A block of hard foam, 136 × 204 mm and 186 high, gives lift to the sliding front part of an underwater vehicle. Four upright M6 rods pass through it from bars below, at the corners of a rectangle 100 × 186 mm centred on the block. Something must lie on top, so that the rods can hold the block down.

- In sea water the block pushes up with at most 52 N.
- The foam dents under a nut or a small washer.
- The frame round the block leaves 206 mm across its width.
- Nuts and rods are stainless steel; the vehicle is rinsed but never dry for long.

Number a year: 240.

Four large washers would hold the foam, but a single plate spreads the nuts' force over the whole top and guards its edges. It has the block's own outline, 136 × 204 mm, which leaves 1 mm to the frame on each side.

The lift is small. Taken as a beam between the rods, 52 N over a span of 186 mm gives 52 × 186 / 8 = 1,210 N mm, and a plate 136 wide and 2 thick then bears about 13 MPa. So 2 mm of 5052 aluminium is enough, and weighs little.

The four holes are 6.6 mm, because rods that come up through 186 mm of foam never stand exactly true. The corners have a 2 mm radius. Outline and holes are cut by laser in one pass, and paint keeps the sea off the aluminium. Stainless nuts straight on the paint would scrape it through as they turn, and there the wet plate would corrode. So a nylon washer, 12 mm across and 1 mm thick, lies under each nut, and grease fills the gap round each rod in its hole. The rods stand 9 mm above the lid, so with the washer and a lock nut 7 mm high, 1 mm of rod still shows.

CAD program (CadQuery, mm):

```python
"""Float lid. Nuts on four rods, with nylon washers under them, draw it down on the foam, and the rods take the foam's lift to the bars below."""

import cadquery as cq

SIDES = (-1, 1)  # port, starboard; the bow is at -x
CLEAR = {3: 3.4, 4: 4.5, 5: 5.5, 6: 6.6, 8: 9, 14: 15}

SMALL = 12
CAGE_HALF = 115
BEARER_Y = CAGE_HALF - SMALL - 10
TRIM_WIDE, TRIM_RIM, FLOAT_LID_T, BEARER_PITCH = 2 * (CAGE_HALF - SMALL) - 2, 18, 2, 50
TRIM_LONGS = [k * BEARER_PITCH + 2 * TRIM_RIM for k in (2, 1)]  # this lid's length, and that of a shorter one
TRIM_HOLES = [[(k * (long / 2 - TRIM_RIM), s * BEARER_Y) for s in SIDES for k in (-1, 1)] for long in TRIM_LONGS]


def block(long, wide, high, radius=2):
    return cq.Workplane("XY").box(long, wide, high, centered=(True, True, False)).edges("|Z").fillet(radius)


k = 0

result = (
    block(TRIM_LONGS[k], TRIM_WIDE, FLOAT_LID_T)
    .faces(">Z")
    .workplane(origin=(0, 0, FLOAT_LID_T))
    .pushPoints(TRIM_HOLES[k])
    .hole(CLEAR[6])
)
```
